This is the base of a screw-driven lift. It holds screw, guide shafts and motor in line, and passes the thrust to four pillars. Datum: the screw's axis, and the part's underside.

- Screw bearing, from below: pilot 36 mm, 17 mm long; flange 10 mm thick, with four M4 × 20 screws on a 44 mm circle at 45°
- Two 20 mm guide shafts stand on it at x ±85, and must be upright and parallel to the screw. Each has an M8 thread in its foot.
- Four 25 mm pillars below, at x ±115, y ±45, with M8 threads in their tops
- Motor housing below, 70 mm square: M5 threads on a 70 mm circle at 45°, screwed from above
- A sensor rail stands against its rear side at y +60, on two M5 screws 20 mm apart.
- Thrust on the screw: 1.4 kN in use, 4.2 kN if the lift jams, downward
- 100 a year

The lift runs only as true as its seats, so all of them belong in one plate, milled from 6061. The bearing's pilot goes into a 36 mm bore right through. Each shaft stands in a seat 10 mm deep, and an M8 screw from below draws it down.

I make the plate 260 × 120 mm, to cover the pillars and end at the sensor rail, and 20 mm thick. Jammed, the lift bends it between the pillars with 4.2 kN × 230 / 4 = 240 N·m. Across the bore 84 mm of width remain, so the stress is 43 MPa, far below what 6061-T6 bears.

The bearing hangs under the plate, so the thrust pulls on its four M4 screws, about 1 kN each when jammed. They reach 10 mm into threads 12 mm deep, 2.5 times their diameter. The thickness also gives the two M5 threads in the rear edge sound metal all round.

The model, in CadQuery:

```python
"""Drive plate."""

import math
import cadquery as cq

PITCHES = {4: 0.7, 5: 0.8}
LIFT_PLATE_T = 20
SHAFT_X = 85
SHAFT_D = 20
SHAFT_SOCKET = 10
PILLARS = (230, 90)
DRIVE_PLATE = (260, 120)
SENSOR_RAIL_SCREWS = 20
RIGHT = (1, 0, 0)
DOWN = (0, 0, -1)
BACK = (0, 1, 0)

SHAFTS = [(-SHAFT_X, 0), (SHAFT_X, 0)]


def core(thread):
    """The tap drill."""
    return round(thread - PITCHES[thread] + 0.01, 1)


def tapped(places, thread, depth, point=140):
    """Blind threads; the tap drill goes two pitches deeper."""
    r = core(thread) / 2
    drilled = depth + 2 * PITCHES[thread]
    tip = drilled + r / math.tan(math.radians(point / 2))
    hole = (
        cq.Workplane("XZ")
        .polyline([(0, 0), (thread / 2, 0), (thread / 2, -depth), (r, -depth), (r, -drilled), (0, -tip)])
        .close()
        .revolve(360, (0, 0), (0, 1))
        .val()
    )
    return places.eachpoint(lambda loc: hole.moved(loc), True)


SCREW_SUPPORT_FIXED_PX = 44  # bolt circle of the bearing's flange
SCREW_SUPPORT_FIXED_PILOT = 36  # diameter of the bearing's pilot, g6
SERVO_MOTOR_BOLTS = 70  # bolt circle, four holes at 45 degrees
LEAD_IN = 0.5

t = LIFT_PLATE_T
base = (
    cq.Workplane("XY")
    .box(*DRIVE_PLATE, t, centered=(True, True, False))
    .edges("|Z")
    .fillet(10)
)

# H7 shaft sockets with a lead-in, and their screw holes
base = (
    base.faces(">Z")
    .workplane(origin=(0, 0, 0))
    .pushPoints(SHAFTS)
    .cboreHole(9, SHAFT_D, SHAFT_SOCKET)
    .edges(cq.selectors.BoxSelector((-SHAFT_X - 1, -1, t - 1), (SHAFT_X + 1, 1, t + 1)))
    .chamfer(LEAD_IN)
)

# H7 bore for the screw support, with a lead-in from below
base = (
    base.faces(">Z")
    .workplane(origin=(0, 0, 0))
    .pushPoints([(0, 0)])
    .hole(SCREW_SUPPORT_FIXED_PILOT)
    .edges(cq.selectors.NearestToPointSelector((0, 0, 0)))
    .chamfer(LEAD_IN)
)

# pillar and servo motor screws
base = (
    base.faces(">Z")
    .workplane(origin=(0, 0, 0))
    .rarray(*PILLARS, 2, 2)
    .hole(9)
    .polarArray(SERVO_MOTOR_BOLTS / 2, 45, 360, 4)
    .hole(5.5)
)

bottom = cq.Workplane(cq.Plane((0, 0, 0), RIGHT, DOWN))
base = base.cut(tapped(bottom.polarArray(SCREW_SUPPORT_FIXED_PX / 2, 45, 360, 4), 4, 12))

back = cq.Workplane(cq.Plane((0, DRIVE_PLATE[1] / 2, t / 2), RIGHT, BACK))
rail_screws = [(-SENSOR_RAIL_SCREWS / 2, 0), (SENSOR_RAIL_SCREWS / 2, 0)]
base = base.cut(tapped(back.pushPoints(rail_screws), 5, 11))

result = base
```
